On each side of a manipulator's handlebar hangs a small housing for four pneumatic push-buttons, 120 housings a year. This piece is its body. Two 8 mm end walls, with their outer faces 260 mm apart, hang on the bar and hold the body; a flat 2 mm lid closes the top. The buttons sit in the lid in a row, 56 mm apart, and reach 42 mm below it; 4 mm tubes must pass beneath them. The station is dry, but the handle gets knocked against racks, and the operator's hands rest on it.

A trough folded from one sheet needs two bends and no corner welds along its length. The end walls close it and carry it, so it has no fixings of its own.

It is 260 mm long and 62 mm deep outside. Inside the 2 mm sheet that leaves 60 mm: 42 for the buttons and 18 under them, where the tubes can cross. The width is 110 mm, which gives room for tubes on both sides of the 20 mm button bodies.

I use S235 because the body is welded to the end walls and painted with the handle. The bends have a 2 mm inside radius, so the lower edges are round where hands and knuckles meet them. The top edges stay plain, as the lid covers them.

CAD program (CadQuery, mm):

```python
"""Button box. The folded trough of a button box."""

import cadquery as cq

POD_L = 260
POD_W = 110
POD_H = 62
POD_T = 2


def folded_block(width, height, radius):
    """A block as long as the trough, rounded along its two lower edges."""
    return (
        cq.Workplane("XY")
        .box(width, POD_L, height, centered=(True, True, False))
        .edges("|Y and <Z")
        .fillet(radius)
    )


# A sheet folded up on both sides, inside radius one thickness.
inside = folded_block(POD_W - 2 * POD_T, POD_H - POD_T, POD_T)
result = folded_block(POD_W, POD_H, 2 * POD_T).cut(inside.translate((0, 0, POD_T)))
```
